The driven wheels of a tug turn freely under a vertical pivot. This housing holds the pivot's bearings on a sliding plate and carries the sensor that reads the steering angle.

Origin: the swivel axis on the plate's top face.
- Plate: a 42 mm hole on the axis, and four M6 threads on a 72 mm circle at 45°. Cap screw heads are 10 mm across.
- Two 6005 bearings (25 x 47 x 12) with a 12 mm spacer between them stand on the plate, 36 mm high in all. Their outer rings must be held at both ends.
- A 30 mm ring magnet turns with the pivot; its top is at z = 48.
- The sensor has a 41.8 mm spigot, 1.5 mm deep, and two M4 screws 50 mm apart. It needs 1 to 2 mm of air over the magnet.
- Tilting moment: 93 N m. Thrust: 620 N upward.
- 50 a year.

93 N m on bearings 24 mm apart loads each with about 3.9 kN, so the seat must be round and square to the plate. The housing is turned from 11SMnPb30 bar, with the 47 mm bore, its shoulder and the flange's face cut in one chucking.

The bore is 36 mm deep and ends at a lip with a 42 mm opening. The lip holds the upper outer ring, and the plate's own 42 mm hole holds the lower one, so no snap rings are needed.

The lip is 15 mm high, which brings the top to z = 51. The sensor's spigot then ends 1.5 mm above the magnet. The lip's ring is 8 mm wide and leaves 2 mm on each side of the M4 threads, whose drilling stops 4 mm above the bearing.

The body is 58 mm across, so the M6 heads clear it by 2 mm. The flange is 86 mm across and 8 mm thick.

The part in CadQuery (millimetres):

```python
"""Swivel housing."""

import cadquery as cq

FLANGE_T = 8
BEARING = (25, 47, 12)  # 6005
BEARING_STACK = 3 * BEARING[2]
SWIVEL_PCD, SWIVEL_SHOULDER = 72, 42
ENCODER_PCD = 50
ENCODER_THREAD = 8
CLEAR = {3: 3.4, 4: 4.5, 5: 5.5, 6: 6.6, 8: 9, 10: 11}  # clearance holes

SWIVEL_H = BEARING_STACK + 15

bore, lip, r, flange = BEARING[1] / 2, SWIVEL_SHOULDER / 2, BEARING[1] / 2 + 5.5, SWIVEL_PCD / 2 + 7
housing = (
    cq.Workplane("XZ")
    .polyline([(bore + 0.5, 0), (flange, 0), (flange, FLANGE_T), (r, FLANGE_T), (r, SWIVEL_H - 1), (r - 1, SWIVEL_H), (lip, SWIVEL_H), (lip, BEARING_STACK), (bore, BEARING_STACK), (bore, 0.5)])
    .close()
    .revolve(360, (0, 0), (0, 1))
)
housing = (
    housing.faces(">Z").workplane(origin=(0, 0, 0))
    .polarArray(SWIVEL_PCD / 2, 45, 360, 4)
    .hole(CLEAR[6])
)
for d, depth in ((4, ENCODER_THREAD), (3.3, ENCODER_THREAD + 3)):
    housing = (
        housing.faces(">Z").workplane(origin=(0, 0, 0))
        .pushPoints([(ENCODER_PCD / 2, 0), (-ENCODER_PCD / 2, 0)])
        .hole(d, depth)
    )

result = housing
```
